On each side of a grapple's housing, a steel hose block must be held clear of the wall. The same spot also needs support for the top plate, which overhangs there and carries the mounting bolts.

- Datum: the corner between the wall's outer face and the top plate's underside. The plate reaches 68 mm out.
- The hose block is 36 mm long along the wall. Its back face is 34 mm out, from 62 to 144 mm below the plate.
- Fittings screw into both ends of the block, 56 mm out, and need a free circle of 34 mm.
- M16 bolts sit 45 mm out, 32 mm to one side and 48 mm to the other. Their load here is 15 kN, up or down.
- Hoses tug at the block in use.

Make 240 a year.

Two jobs fall in one place, so one web does both. Its lower part is a straight strip 34 mm wide that ends exactly on the block's back face and runs along its full 82 mm height. That gives a long seam against the tug of the hoses. The free circle round each fitting begins 39 mm out, so the web stays 5 mm clear of it.

The straight edge ends 8 mm above the block. From there the web slopes outward to 64 mm under the top plate, where it props the bolt row. The root on the wall is 144 mm deep, so 15 kN at 45 mm gives only 16 MPa there in 12 mm plate. Just above the straight edge, 34 mm out, the depth is 54 mm and the stress 28 MPa.

It is laser cut from S355, like the housing it is welded to, with a 10 mm land at the tip for the weld.

The part in build123d (millimetres):

```python
"""Block bracket, drawn flat: X runs out from the wall's face, and Y is the height z, up from a zero 864 below the top plate's underside."""

from build123d import *

WALL_Y = 130
WALL_T = 12
TOP_Z = 864
TOP_W = 420
HOUSING_RIB_T = 12
LINE_Y, THICK_Z, THIN_Z = 198, 741, 781             # hose lines along the walls
PORT_BLOCK, PORT_BACK = (36, 54, 82), 22            # the ports lie this far from the bracket
PORT_BLOCK_Z = (THICK_Z + THIN_Z) / 2


def outline(*corners):
    """A polygon; a corner with a third number is rounded to that radius."""
    with BuildSketch() as sketch:
        Polygon(*[corner[:2] for corner in corners], align=None)
        for x, y, radius in [corner for corner in corners if len(corner) == 3]:
            fillet(sketch.vertices().sort_by_distance((x, y, 0))[0], radius)
    return sketch.sketch


UP = (0, 0, 1)


def housing_rib(*corners):
    """Corners are (out from the wall, z)."""
    with BuildPart() as web:
        extrude(outline(*corners), HOUSING_RIB_T, dir=UP)
    return web.part


WALL_FACE = WALL_Y + WALL_T
RIB_TOP = TOP_W / 2 - WALL_FACE - 4

reach, half = LINE_Y - WALL_FACE - PORT_BACK, PORT_BLOCK[2] / 2

result = housing_rib((0, PORT_BLOCK_Z - half), (reach, PORT_BLOCK_Z - half), (reach, PORT_BLOCK_Z + half + 8), (RIB_TOP, TOP_Z - 10), (RIB_TOP, TOP_Z), (0, TOP_Z))
```
